- Job: lets a bolt clamp a removable vending body to a hollow cross beam of a small road vehicle without squashing the beam.
- Datum: the beam's underside, z = 0.
- Beam: welded aluminium box section, 40 x 40 mm with 3 mm walls, from z = 0 to 40. The bolt crosses it vertically.
- On the beam lies a plastic sliding strip 2 mm thick. The body's metal base rests at z = 42.
- Holes in beam and strip may be up to 20 mm.
- Bolt: M10, hexagon head 16 mm across flats, put in from below. The holes in the body are 11 mm.
- Clamp load: 7 kN a bolt. Six bolts together hold 585 kg against 1 g sideways by friction.
- Road spray and salt.
- 3,000 a year.

The clamp load has to pass from the bolt's head to the body's base through solid metal. Otherwise it bends the beam's 3 mm walls toward each other, and the bolt goes slack.

A plain piece of tube does that. It is sawn from 6061-T6, the same family as the beam, so it can be welded in and coated with it.

Its length is 42 mm, not 40. It passes through the plastic strip and meets the base, so the strip isn't in the clamped joint and can't creep.

The bore is 11.4 mm, which clears the M10 bolt and matches the 11 mm holes above. With 17.2 mm outside, the section is 130 mm² and carries 7,000 / 130 = 54 MPa. Under the head's round face, about 14.6 mm across, it is 107 MPa. That is close to what aluminium softened by welding should take, so the bolts need a set torque.

CAD program (build123d, mm):

```python
"""Crush tube."""

from build123d import *

CUT = Mode.SUBTRACT
TUBE = (40, 40, 3)
DECK_Z = 690
RAIL_TOP = DECK_Z - TUBE[1]
CRUSH_TUBE = (17.2, 2.9)
WEAR_STRIP = (36, 2)
BASE_Z = DECK_Z + WEAR_STRIP[1]


def ring(diameters, zs, mode=Mode.ADD):
    """A tube along z; diameters: outside, inside."""
    with BuildSketch(Plane.XY.offset(zs[0])) as section:
        Circle(diameters[0] / 2)
        Circle(diameters[1] / 2, mode=CUT)
    extrude(section.sketch, zs[1] - zs[0], mode=mode)


with BuildPart() as tube:
    ring((CRUSH_TUBE[0], CRUSH_TUBE[0] - 2 * CRUSH_TUBE[1]), (0, BASE_Z - RAIL_TOP))

result = tube.part
```
